- Closes the gap between a centrifuge's chamber and its lid, and keeps spills out of the joint between chamber bowl and deck.
- Needed: 2,000 a year, one per machine.
- Datum: rotor axis; heights from the bench.
- Bowl edge: from radius 97.5 to 99.4 mm, top at 186. Outside it a ledge lies at 180.5.
- Deck: top at 184. Its opening has a radius of 101.7 mm at the bottom and 102.5 mm at the top.
- Lid plate: flat steel, underside at 192 when shut. A collar of 184 mm outside diameter hangs from it into the bowl.
- The lid is pressed shut with one hand, 60 N at most, and that force also works the catch.
- The spinning rotor pumps air, which must get out at the rear, away from the user.
- Opened and shut all day, often dry; wiped with 70% ethanol. It should come off without tools.

A lid that one hand can shut needs a seal that bends and is not crushed. The lip rises outward at only 24° to 32° and thins to 0.6 mm at its tip. Free, the tip stands 1.5 mm above the underside of the closed lid plate, so the plate slides it outward and bends it down. The closing force is to be measured.

The foot is a slot 1.3 mm wide on a bowl edge of 1.9 mm. It grips with 0.3 mm on each side, without glue, and pulls off for cleaning. The outer leg stands on the bowl's ledge and nearly fills the deck's opening. An apron reaches 2.4 mm past the opening's edge and presses lightly on the deck, so spills run over the joint.

At the rear the lip is left out over 60°. The opening is 4 mm high and about 102 mm long, some 400 mm² for the air. The foot and apron go on underneath it, so the joint stays covered.

EPDM bears ethanol and stays elastic. The thin lip and the slot are moulded in one piece.

The part in FreeCAD (millimetres):

```python
"""Rim seal. Pushed onto the bowl's edge; drawn free, so that it overlaps the edge that it grips, the deck, and the lid plate that bends its lip."""

import math

import FreeCAD as App
import Part
from FreeCAD import Vector

DECK = 184
WALL = 3.5
PLATE_Z = 192
BOWL_R = 97.5
BOWL_WALL = 2
BOWL_RIM = 186
OPENING_R, OUTLET_ARC, LIP_SQUEEZE, SEAL_GRIP = 102, 60, 1.5, 0.3

outer, top, tip, jaws = OPENING_R - 0.6, BOWL_RIM + 2, PLATE_Z + LIP_SQUEEZE, (BOWL_R + SEAL_GRIP, BOWL_R + BOWL_WALL - 0.1 - SEAL_GRIP)
inner, fillet = BOWL_R - 1.6, 1

# The fillet between the inner wall and the top of the lip
lean = math.atan2(tip - (top + 2), outer + 2.4 - inner)
centre = Vector(0, inner + fillet, top + 2 - fillet / math.tan((math.pi / 2 + lean) / 2))
start, middle, end = [centre + Vector(0, fillet * math.cos(a), fillet * math.sin(a))
                      for a in (math.pi / 2 + lean, (3 * math.pi / 2 + lean) / 2, math.pi)]

# Corners (r, z), drawn in the YZ plane, where the outlet is
corners = [(inner, BOWL_RIM - 4), (jaws[0], BOWL_RIM - 4), (jaws[0], BOWL_RIM), (jaws[1], BOWL_RIM), (jaws[1] + 0.1, DECK - WALL), (outer, DECK - WALL),
           (outer, DECK + 0.5), (outer + 3.5, DECK - SEAL_GRIP), (outer + 3.5, DECK + 0.4), (outer, DECK + 1.8),  # an apron covers the joint to the deck
           (outer, top - 0.5), (outer - 2, top + 1.5), (outer + 3.5, tip - 0.6), (outer + 3.5, tip), (outer + 2.4, tip)]  # the lip lies flat enough to slide under the lid
outline = Part.makePolygon([end] + [Vector(0, r, z) for r, z in corners] + [start])
profile = Part.Face(Part.Wire(outline.Edges + [Part.Arc(start, middle, end).toShape()]))
seal = profile.revolve(Vector(0, 0, 0), Vector(0, 0, 1), 360)

# the air leaves here
outlet = Part.makeCylinder(BOWL_R + 10, 10, Vector(0, 0, top), Vector(0, 0, 1), OUTLET_ARC)
outlet.rotate(Vector(0, 0, 0), Vector(0, 0, 1), 90 - OUTLET_ARC / 2)

result = seal.cut(outlet).removeSplitter()
Part.show(result)
```
